Inside each track loop of our pool robot, a cover closes the gear side and carries the outer ends of two shafts. Left and right sides are mirror images; we need 60,000 covers a year.

Datum: midway between the wheel axles, x rearward, y up, z outboard from the robot's middle. Wheels of radius 45.5 turn about x ±135.3. The track's teeth pass at y ±42.5 and its outer face is at z 184.

- Housing: seat z 148, 4.2 mm screws at (-30, 17), (30, 17), (0, -25). The last boss is Ø8.4 to 8.5 and may locate.
- Spool shaft at (75.7, -33): flanged bush 8 x 10 x 10, flange back at z 148.6, pushed down with 180 N.
- Drive shaft at (58.7, 11.5): bush 6 x 8 x 8, same plane, 70 N.
- Idler pin Ø8 at (56.2, -15.4), ending at z 154.8, may also locate.

It runs flooded, with sand about.

One tool should make both sides, so every bearing boss has a mirrored twin that stays empty on the other side. The plate is then symmetrical about its middle and simply turns round.

It is an ABS moulding, a shell 34.5 mm deep with 2.5 mm walls. Its ends curve round the wheels at 49.5 mm radius, 4 mm clear of the rims, and its top and bottom stay 1.1 mm inside the track's teeth.

The gears need true centres, so screws alone won't do. The idler pin enters a close bore, and a cup fits over the lowest screw boss. The cup is slotted 0.8 mm lengthwise, so the two don't fight over moulding shrinkage.

The spool's 180 N acts on a boss that reaches some 31 mm in from the plate's outer wall and would tilt. Thin ribs, 1 mm at the edge, tie it to the top wall and the other bosses. The bushes press into bores 0.08 mm under size. The screw heads sink into deep wells, so the 4.2 x 13 screws stay short.

CAD program (FreeCAD, mm):

```python
"""Side plate. One piece serves both sides, so each boss for a bush or the idler pin has a twin that stays empty. The front idler's axle and a slotted cup over the lowest screw's boss locate it."""

import math
import FreeCAD as App
import Part
from FreeCAD import Vector

WALL = 2.5
DRAFT = 1  # degrees, on walls
RIB_DRAFT = 0.6  # degrees, on ribs, bosses and bores
ROOT_R = 1
PRESS = 0.08  # interference of what is pressed into plastic
CLEAR = {2.9: 3.3, 3.5: 4, 4.2: 4.8}
TOOTH_PITCH = 6.85
TRACK_TEETH = 123
WHEEL_TEETH = 44
PITCH_R = WHEEL_TEETH * TOOTH_PITCH / (2 * math.pi)
WHEELBASE = (TRACK_TEETH - WHEEL_TEETH) * TOOTH_PITCH / 2
CLEAT_TOP = PITCH_R + 7
FRONT = (-133, CLEAT_TOP)  # axes across the robot, as (rearward, up) from the robot's own origin on the floor; on_plate() shifts them to the plate's datum
REAR = (FRONT[0] + WHEELBASE, CLEAT_TOP)
MODULE = 1.5
SPOOL_TEETH = 17
IDLER_TEETH = 18
PINION_TEETH = 18
AXLE_D = 8
AXLE_SEAT = 124.8
DOWEL_L = 30  # length of the idler's pin, which also locates the side plate
SPOOL = (78, 22)
SPOOL_PIN_D = 8
PLATE_BUSH_SEAT = 148.6


def centres(teeth, mate, module=MODULE):
    return module * (teeth + mate) / 2


def bearing(a, b):
    return math.degrees(math.atan2(b[1] - a[1], b[0] - a[0]))


def toward(a, angle, distance):
    return (a[0] + distance * math.cos(math.radians(angle)), a[1] + distance * math.sin(math.radians(angle)))


def mirrored(*spots):
    return [(side * x, y) for x, y in spots for side in (1, -1)]


FRONT_IDLER = toward(SPOOL, 138, centres(SPOOL_TEETH, IDLER_TEETH))
MOTOR = toward(FRONT_IDLER, 84.7, centres(IDLER_TEETH, PINION_TEETH))
HOUSING_MID = 148
PLATE_Y = (FRONT[0] + REAR[0]) / 2
PLATE_OUT, PLATE_HALF_L, PLATE_HALF_H, PLATE_CUT_R = 182.5, 97, 41.4, 49.5
PLATE_SCREWS = [(PLATE_Y - 30, 72), (PLATE_Y + 30, 72), (PLATE_Y, 30)]
PLATE_RIB_END, PLATE_RIB_T, PLATE_RIB_TOP = 150, 1, FRONT[1] + PLATE_HALF_H - 1.7
PLATE_RIBS = [  # they hold the spool's boss against the thrust of the gears
    *[(at, (at[0], PLATE_RIB_TOP)) for at in (SPOOL, MOTOR)], *[(MOTOR, at) for at in (PLATE_SCREWS[1], (SPOOL[0], MOTOR[1]))],
    *[(FRONT_IDLER, at) for at in (SPOOL, MOTOR, PLATE_SCREWS[2], (SPOOL[0], 48))],
]
OUTPUT_END_D = 6


def slope(degrees):
    return math.tan(math.radians(degrees))


def pegs(spots, root, tip, d, draft=RIB_DRAFT):
    """Round bosses or cored holes along z, d across at the tip and wider toward the root."""
    height = abs(tip - root)
    if not draft:
        return [Part.makeCylinder(d / 2, height, Vector(x, y, min(root, tip))) for x, y in spots]
    cone = Part.makeCone(d / 2 + height * slope(draft), d / 2, height)
    way = App.Rotation(Vector(1, 0, 0), 0 if tip > root else 180)
    return [cone.transformed(App.Placement(Vector(x, y, root), way).toMatrix()) for x, y in spots]


def bores(part, spots, mouth, end, d, lead=0.4):
    """Straight holes along z, with a lead-in at the mouth."""
    part = part.cut(pegs(spots, mouth, end, d, 0))
    return part.cut(pegs(spots, mouth, mouth + math.copysign(lead, end - mouth), d, 45))


def cored(spots, mouth, floor, d):
    """Blind holes along +z with a rounded floor, which is d across."""
    return [
        peg.makeFillet(ROOT_R, [e for e in peg.Edges if e.BoundBox.ZMin > floor - 0.1])
        for peg in pegs(spots, mouth, floor, d)
    ]


def tapered(near, far):
    return Part.makeLoft([near, far], True, True)


def rectangle(centre, length, width, angle, z):
    corners = [
        toward(toward(centre, angle, i * length / 2), angle + 90, j * width / 2)
        for i, j in ((-1, -1), (1, -1), (1, 1), (-1, 1))
    ]
    points = [Vector(x, y, z) for x, y in corners]
    return Part.makePolygon(points + points[:1])


def block(centre, length, width, angle, root, tip, draft):
    """Pad, rib or pocket along z. Its size is that at the root; it narrows toward the tip."""
    less = 2 * abs(tip - root) * slope(draft)
    return tapered(rectangle(centre, length, width, angle, root), rectangle(centre, length - less, width - less, angle, tip))


def ribs(pairs, root, tip, thick):
    """Ribs that stand along z between pairs of points, and are so thick at the tip."""
    width = thick + 2 * abs(tip - root) * slope(RIB_DRAFT)
    return [
        block(((a[0] + b[0]) / 2, (a[1] + b[1]) / 2), math.dist(a, b), width, bearing(a, b), root, tip, RIB_DRAFT)
        for a, b in pairs
    ]


def outline(arcs, z):
    """Closed wire through arcs (centre, radius, start angle, end angle), with lines across the gaps."""
    curves = [
        [Vector(*toward(centre, angle, r), z) for angle in (start, (start + end) / 2, end)]
        for centre, r, start, end in arcs
    ]
    edges = []
    for points, following in zip(curves, curves[1:] + curves[:1]):
        edges.append(Part.Arc(*points).toShape())
        if points[2].distanceToPoint(following[0]) > 1e-5:
            edges.append(Part.makeLine(points[2], following[0]))
    return Part.Wire(edges)


def slot(at, length, width, root, tip, draft):
    """Slot along x, with its overall size at the root."""
    x, y = at
    half = (length - width) / 2
    wires = []
    for z in (root, tip):
        r = width / 2 - abs(z - root) * slope(draft)
        wires.append(outline([((x + half, y), r, -90, 90), ((x - half, y), r, 90, 270)], z))
    return tapered(*wires)


def blend(part, spots, tip, d, radius=ROOT_R):
    """Rounds the corners in which the bosses on these spots meet the part."""

    def on_boss(v, spot):
        return abs(math.dist((v.X, v.Y), spot) - d / 2 - (v.Z - tip) * slope(RIB_DRAFT)) < 0.002

    return part.makeFillet(radius, [
        e for e in part.Edges
        if e.BoundBox.ZMin > tip + 1 and any(all(on_boss(v, spot) for v in e.Vertexes) for spot in spots)
    ])


def plate_plan(z, inset):
    inset += (z - HOUSING_MID) * slope(DRAFT)
    r, cut_r = 4.6 - inset, PLATE_CUT_R + inset
    x, y = PLATE_HALF_L - inset - r, PLATE_HALF_H - inset - r  # centres of the corners
    lean = math.degrees(math.acos((WHEELBASE / 2 - x) / (cut_r + r)))
    tip_y = (cut_r + r) * math.sin(math.radians(lean))
    end = [
        ((x, -y), r, -90, 0),
        ((x, -tip_y), r, 0, lean),
        ((WHEELBASE / 2, 0), cut_r, 180 + lean, 180 - lean),
        ((x, tip_y), r, -lean, 0),
        ((x, y), r, 0, 90),
    ]
    other_end = [((-c[0], -c[1]), radius, a + 180, b + 180) for c, radius, a, b in end]
    return outline(end + other_end, z)


def plate_body(inset=0.0):
    top = PLATE_OUT - inset
    body = tapered(plate_plan(HOUSING_MID - inset, inset), plate_plan(top, inset))
    body = body.makeFillet(3.2 - inset, [e for e in body.Edges if e.BoundBox.ZMin > top - 0.1])
    # sunk field
    return body.cut(slot((0, 0), 90 + 2 * inset, 22 + 2 * inset, PLATE_OUT + 1, PLATE_OUT - 2 - inset, 20))


def on_plate(*spots):
    return [(y - PLATE_Y, z - FRONT[1]) for y, z in spots]


screws, face, inside = on_plate(*PLATE_SCREWS), PLATE_OUT - 1.5, PLATE_OUT - WALL
seats = [(SPOOL, SPOOL_PIN_D + 2 - PRESS, 9.2), (MOTOR, OUTPUT_END_D + 2 - PRESS, 7.6)]
dowels, dowel_end = mirrored(*on_plate(FRONT_IDLER)), AXLE_SEAT + DOWEL_L + 0.4

plate = plate_body().cut(plate_body(WALL))
plate = plate.fuse(pegs(screws, face, HOUSING_MID, 13))
plate = blend(plate, screws, HOUSING_MID, 13)
plate = plate.fuse(pegs(screws[2:], HOUSING_MID, HOUSING_MID - 3, 12.8))
for at, bore, depth in seats:
    spots = mirrored(*on_plate(at))
    plate = plate.fuse(pegs(spots, inside + 0.2, PLATE_BUSH_SEAT, bore + 4.3))
    if at == MOTOR:  # the spool's boss grows out of the wall
        plate = blend(plate, spots, PLATE_BUSH_SEAT, bore + 4.3)
plate = plate.fuse(pegs(dowels, inside + 0.2, PLATE_BUSH_SEAT, AXLE_D + 4.4))
plate = blend(plate, dowels, PLATE_BUSH_SEAT, AXLE_D + 4.4)

rib_pairs = [pair for a, b in PLATE_RIBS for pair in zip(mirrored(*on_plate(a)), mirrored(*on_plate(b)))]
for rib in ribs(rib_pairs, inside + 0.2, PLATE_RIB_END, PLATE_RIB_T):
    plate = plate.fuse(rib)

for depth, width, lean in ((3, 8.55, RIB_DRAFT), (0.5, 9.4, 45)):
    plate = plate.cut(slot(screws[2], width + 0.8, width, HOUSING_MID - 3, HOUSING_MID - 3 + depth, lean))
plate = plate.cut(pegs(screws, PLATE_OUT + 1, HOUSING_MID + WALL, 9))
plate = plate.cut(pegs(screws, HOUSING_MID - 1, PLATE_OUT, CLEAR[4.2], 0))
for at, bore, depth in seats:
    spots = mirrored(*on_plate(at))
    plate = bores(plate, spots, PLATE_BUSH_SEAT, PLATE_BUSH_SEAT + depth, bore)
    plate = plate.cut(pegs(spots, PLATE_BUSH_SEAT, PLATE_BUSH_SEAT + depth - 3, bore))
    plate = plate.cut(cored(spots, PLATE_BUSH_SEAT + depth - 0.1, inside, bore - 1))
plate = plate.cut(pegs(dowels, PLATE_BUSH_SEAT, dowel_end, AXLE_D + 0.02))
plate = plate.cut(pegs(dowels, PLATE_BUSH_SEAT, PLATE_BUSH_SEAT + 0.4, AXLE_D + 0.15, 45))
plate = plate.cut(cored(dowels, dowel_end - 0.1, inside, AXLE_D - 1.4))
for spot in mirrored(*on_plate(SPOOL)):  # room for the bush's flange
    plate = plate.cut(block(spot, 16, 20, 0, HOUSING_MID - 1, PLATE_BUSH_SEAT, DRAFT))

result = plate.removeSplitter()
Part.show(result)
```
